In each power terminal of a meter, current passes from a clamped wire to the circuit board through one fixed piece of metal.

Heights are from the board's top, depths from the screw's axis.
- A plastic body offers a seat 3.3 mm wide and 1.45 mm high, its floor at 5.9 mm. It starts 4.3 mm in front and is open behind, where the piece is pushed in. Behind the seat, a channel 3.7 mm wide leads down to the board.
- A moving cage, 4 mm wide inside, surrounds the piece and presses a wire up to 4 mm² against its underside. An M3 screw stands on its top. Both press with about 830 N.
- The board is 1.6 mm thick, with a 2.3 mm solder hole 5.2 mm behind and 2 mm free beneath.
- Current: 6 A for years, 120 A for 0.5 s. The path may never open.
- Air at -25 to +55 °C; 500,000 a year.

A single piece from wire to solder has no joint of its own that could open. At half a million a year it is blanked and bent from C260 brass strip in a progressive die. Brass conducts well and is harder than copper under the screw: 830 N on a 3 mm tip is 830 / 7.1 = 117 MPa. Tin plating keeps the surface solderable.

The bar is 3.4 mm wide and 1.5 mm thick. It grips the seat by 0.1 mm across and 0.05 mm in height, and passes through the cage with 0.3 mm on each side. Behind the cage it turns down with an inside radius of 1.2 mm, 0.8 of its thickness, so the bend doesn't crack.

The leg narrows to a 1.5 x 1.5 mm pin. Its 2.1 mm diagonal enters the 2.3 mm hole, and it stands 1 mm out below for the solder. This is the narrowest place: 6 / 2.25 = 2.7 A/mm². At 120 A for 0.5 s it warms by about 27 K: 6.2e-8 x (53e6)² x 0.5 / 3.2e6.

The model, in CadQuery:

```python
"""Main contact. The board's top is z = 14.6, its underside POWER_Z; the screw's axis is x = y = 0, and the wire comes from -Y."""

import cadquery as cq

POWER_Z = 13
BAR_Z = 20.5
BAR_NOSE = 4.3
NECK_Z = 17.5
bar_w, bar_t, pin_w, reach = 3.4, 1.5, 1.5, 5.2
bar_top = BAR_Z + bar_t
LEAD_OUT = 1  # of leads under a board

t, z = bar_t, BAR_Z + bar_t / 2
radius = 1.3 * t  # of the bend, along the middle of the strip

bar = (
    cq.Workplane("YZ", origin=(-bar_w / 2, 0, 0))
    .moveTo(-BAR_NOSE, BAR_Z)
    .lineTo(reach - radius, BAR_Z)
    .tangentArcPoint((reach - t / 2, z - radius), relative=False)
    .lineTo(reach - t / 2, NECK_Z)
    .lineTo(reach + t / 2, NECK_Z)
    .lineTo(reach + t / 2, z - radius)
    .tangentArcPoint((reach - radius, bar_top), relative=False)
    .lineTo(-BAR_NOSE, bar_top)
    .close()
    .extrude(bar_w)
)
pin = (
    cq.Workplane("XY", origin=(0, reach, POWER_Z - LEAD_OUT))
    .rect(pin_w, t)
    .extrude(NECK_Z - POWER_Z + LEAD_OUT)
)

result = bar.union(pin, clean=False)
```
